A motorised belt drum is held by its fixed axle, which passes through a side plate at each end and is clamped by a nut. The nut draws a 25 mm shoulder of the axle against the plate's inner face. We want a piece under each nut that spreads its pressure over the aluminium side plate.

Datum: the axle's centre on the plate's outer face. The plate is 70 mm high, centred on the axle, and ends 25 mm behind it. A conveyor leg stands against the same face from 50 mm ahead of the axle.

The axle's M16 thread stands 30 mm out of the plate. The nut is 14.8 mm thick and 24 across its flats. The clamped joint must hold the motor's 12 N m and roughly 0.5 kN of belt pull. Each machine has two drums, so 80 pieces a year.

A nut 24 mm across its flats presses on a small ring of soft plate. A thick, flat block turns that into pressure over a much larger area. It adds no grip against the motor's 12 N m: friction under the nut and at the axle's shoulder holds that. Drawn to 40 N m, the nut clamps with about 40 / (0.2 × 0.016) = 12,500 N, and one shoulder alone then holds 0.15 × 12.5 kN × 10.4 mm = 19.5 N m.

The block is 12 mm aluminium 6061-T6, cut by laser in one pass with its hole. Block and nut take up 26.8 mm of the 30 mm thread, so 3 mm stands proud of the nut.

It is 70 mm square, the full height of the side plate. The 16.5 mm hole is off centre: 25 mm of block lies behind the axle, flush with the plate's end, and 45 mm ahead, which stops 5 mm short of the leg.

The outline is symmetrical about the axle's height, so one piece turned over serves both sides. It has no screws of its own; the nut holds it.

The part in CadQuery (millimetres):

```python
"""Axle block."""

import cadquery as cq

AXLE_BLOCK = (70, 70, 12)
CENTRE = ((0, 0),)
thickness = AXLE_BLOCK[2]
holes = [(16.5, CENTRE)]

result = cq.Workplane("XY").center(10, 0).rect(*AXLE_BLOCK[:2]).extrude(thickness)
for d, points in holes:
    result = result.cut(
        cq.Workplane("XY").pushPoints(points).circle(d / 2).extrude(thickness)
    )
```
